Where a servo's flat lead leaves the case, it needs protection from the edge and from being pulled or bent sharply. The lead is 3.9 x 1.3 mm, and its centre runs 1.55 mm below the seam between two case halves. The lower half has a notch there, 5.6 mm wide and 3.1 mm deep, through a 1.4 mm wall. The upper half closes it flat at the seam for the outer 0.55 mm of wall; behind that its face is 0.8 mm higher. Inside the wall, a saddle in the lower half carries on level with the notch's floor to 2.4 mm from the outer face, and the upper half's raised face reaches 2.6 mm in above it. Inside, a circuit board begins 2.85 mm from the outer face of the wall. The place is dry, from -20 to +60 C, with engine or motor vibration. 20,000 servos a year use one each.

Soft rubber can fill an uneven notch and bend with the lead; NBR is moulded in one piece.

The neck is 5.6 mm wide and follows the stepped wall: 3.6 mm high at the outside, where the room is 3.1 mm, and 4.4 mm behind the rim, where it is 3.9 mm. Closing the case therefore squeezes it by 0.5 mm everywhere and presses it on the lead.

The slot is 3.8 x 1.2 mm, 0.1 mm tighter than the lead each way. Inside, a flange 7 mm wide and 0.9 mm thick overlaps the notch by 0.7 mm a side, so a pull on the lead, once the grommet is bonded to it, bears on the wall. It ends 2.4 mm in, clear of the board.

Outside, a 7 x 4 mm sleeve runs 2.4 mm along the lead, tapered by 5 degrees, and moves the bend away from the wall.

The model, in build123d:

```python
"""Grommet. z = 0 is the outer face of the wall, z points outward along the lead's centre, and -y is up. Behind the outer rim of the upper case half, neck and flange rise to its higher face."""

from build123d import *

WALL = 1.4
LOWER_SEAM = 5.4
RIM = 0.55
REBATE = 0.8
BOARD_Z = 2.4
BOARD_T = 0.8
CORE_D = 1.3
LEAD_Z = BOARD_Z + BOARD_T + CORE_D / 2
GROMMET_W, GROMMET_H, GROMMET_L = 7, 4, 2.4
NECK_W, NECK_H, FLANGE_T, SQUEEZE = 5.6, 2 * (LOWER_SEAM - LEAD_Z), 0.9, 0.5  # the closed case squeezes neck and flange onto the lead
LEAD_GRIP = 0.1  # the slot is this much tighter than the lead


def level(z):
    return Plane.XY.offset(z)


with BuildPart() as grommet:
    with BuildSketch():
        RectangleRounded(GROMMET_W, GROMMET_H, 0.6)
    extrude(amount=GROMMET_L, taper=5)
    fillet(grommet.faces().sort_by(Axis.Z)[-1].edges(), 0.3)
    with BuildSketch():
        Rectangle(NECK_W, NECK_H + SQUEEZE)
    extrude(amount=-RIM - 0.1)
    with BuildSketch(level(-RIM - 0.1)):
        with Locations((0, -REBATE / 2)):
            Rectangle(NECK_W, NECK_H + REBATE + SQUEEZE)
    extrude(amount=RIM - WALL)
    with BuildSketch(level(-WALL - 0.1)):
        with Locations((0, -REBATE / 2)):
            RectangleRounded(GROMMET_W, NECK_H + REBATE + SQUEEZE, 0.5)
    extrude(amount=-FLANGE_T)
    with BuildSketch():
        SlotOverall(3 * CORE_D - LEAD_GRIP, CORE_D - LEAD_GRIP)
    extrude(amount=GROMMET_L + WALL, both=True, mode=Mode.SUBTRACT)

result = grommet.part
```
